Design the lower race of a caster's swivel head. It stands still while the fork's crown turns above its balls. All depths count down from the underside of the upper race, against which this part is clamped.

The crown has a 34 mm hole, whose edge lies from 1.7 to 4.2 mm deep; the part reaches up through it. 20 balls of 6 mm run under the crown on a 40 mm circle, and their lowest points lie 10.22 mm deep. Leave 0.22 mm under them, which gives the whole head 0.3 mm of end play.

A 12 mm pin reaches 2 mm deep, followed by an M10 thread. A 20 mm washer and a nut clamp the part from below with 25 kN, and must not seat on the pin's end. The worst ball presses down with about 355 N. The tyre's top passes 18 mm deep, 38 mm off centre.

Yearly need: 200,000. No race grinding is available.

A raised centre and a ball track in one piece call for a drawn cup. I use 2.5 mm strip of 16MnCr5, drawn in stages, restruck in the track, case hardened and zinc plated.

The thickness exceeds the 2 mm that the pin reaches down, so the washer clamps the cup and not the pin. The flat top is 20 mm across, as wide as the washer, and the clamping force passes straight through. Since the cup seats solid on the upper race, its drawn depth sets the end play: the track's bottom lies 10.45 mm deep.

The wall slopes at 65 degrees, which lets it leave the die and clears the crown's hole by about 1.7 mm. The track has a radius of 3.04 mm for the 6 mm balls and wraps 65 degrees up the inner side and about 40 up the outer. The brim ends at 48 mm diameter. At its lowest, the cup is 13 mm deep, well above the tyre.

CAD program (CadQuery, mm):

```python
"""Race cup, as it stands in the caster: z points up, and the underside of the upper race (here the cap) lies at z = 2.08."""

from math import cos, radians, sin
import cadquery as cq

BEYOND = 140  # reaches past any piece
PIN_HOLE = 12.2
FORK_T = CUP_T = 2.5
BALL_D = 6
HEAD_PLAY, TRACK_PLAY = 0.3, 0.15  # end play over both rows, and the part of it that the tracks' width gives
TRACK_R = BALL_D / 2 + TRACK_PLAY / 4
TRACK_WRAP, TRACK_EDGE = 40, 4  # flank angle and edge radius of the crown's tracks
UPPER_R = 25.5
UPPER_Z = (TRACK_R + TRACK_EDGE) * cos(radians(TRACK_WRAP)) - TRACK_EDGE
LOWER_R = UPPER_R - (2 * TRACK_R + FORK_T) * sin(radians(TRACK_WRAP))
LOWER_Z = UPPER_Z - (2 * TRACK_R + FORK_T) * cos(radians(TRACK_WRAP))
CAP_WRAP = 40
CAP_BEND = 7
CAP_Z = UPPER_Z + (TRACK_R + CAP_BEND) * cos(radians(CAP_WRAP)) - CAP_BEND
CUP_R, CUP_SLOPE, CUP_BEND = 24, 65, 5
CUP_Z = LOWER_Z + TRACK_PLAY - HEAD_PLAY  # the centre of the cup's track


def polar(centre, radius, angle):
    """The point at this radius and angle about centre."""
    return (centre[0] + radius * cos(radians(angle)), centre[1] + radius * sin(radians(angle)))


def cup_form(inset):
    """All that lies under the cup's upper face, shrunk by inset: raised centre, ball track, brim."""
    track = (LOWER_R, CUP_Z)
    brim = polar(track, TRACK_R + TRACK_EDGE, 270 + TRACK_WRAP)
    bend_z = CAP_Z - CUP_BEND
    bend_reach = TRACK_R + CUP_BEND + (bend_z - CUP_Z) * cos(radians(CUP_SLOPE))
    bend = (LOWER_R - bend_reach / sin(radians(CUP_SLOPE)), bend_z)

    track_r = TRACK_R + inset
    brim_r = TRACK_EDGE - inset
    bend_r = CUP_BEND - inset
    return (
        cq.Workplane("XZ")
        .moveTo(0, -BEYOND)
        .lineTo(0, CAP_Z - inset)
        .lineTo(bend[0], CAP_Z - inset)
        .threePointArc(polar(bend, bend_r, 90 - CUP_SLOPE / 2), polar(bend, bend_r, 90 - CUP_SLOPE))
        .lineTo(*polar(track, track_r, 270 - CUP_SLOPE))
        .threePointArc(polar(track, track_r, 270), polar(track, track_r, 270 + TRACK_WRAP))
        .threePointArc(polar(brim, brim_r, 90 + TRACK_WRAP / 2), polar(brim, brim_r, 90))
        .lineTo(BEYOND, brim[1] + brim_r)
        .lineTo(BEYOND, -BEYOND)
        .close()
        .revolve(360, (0, 0), (0, 1))
    )


# Its raised centre is clamped solid against the cap, and so sets the play of both ball rows
blank = cq.Workplane("XY").circle(CUP_R).circle(PIN_HOLE / 2).extrude(BEYOND / 2, both=True)
cup = cup_form(0).cut(cup_form(CUP_T)).intersect(blank)

result = cup
```
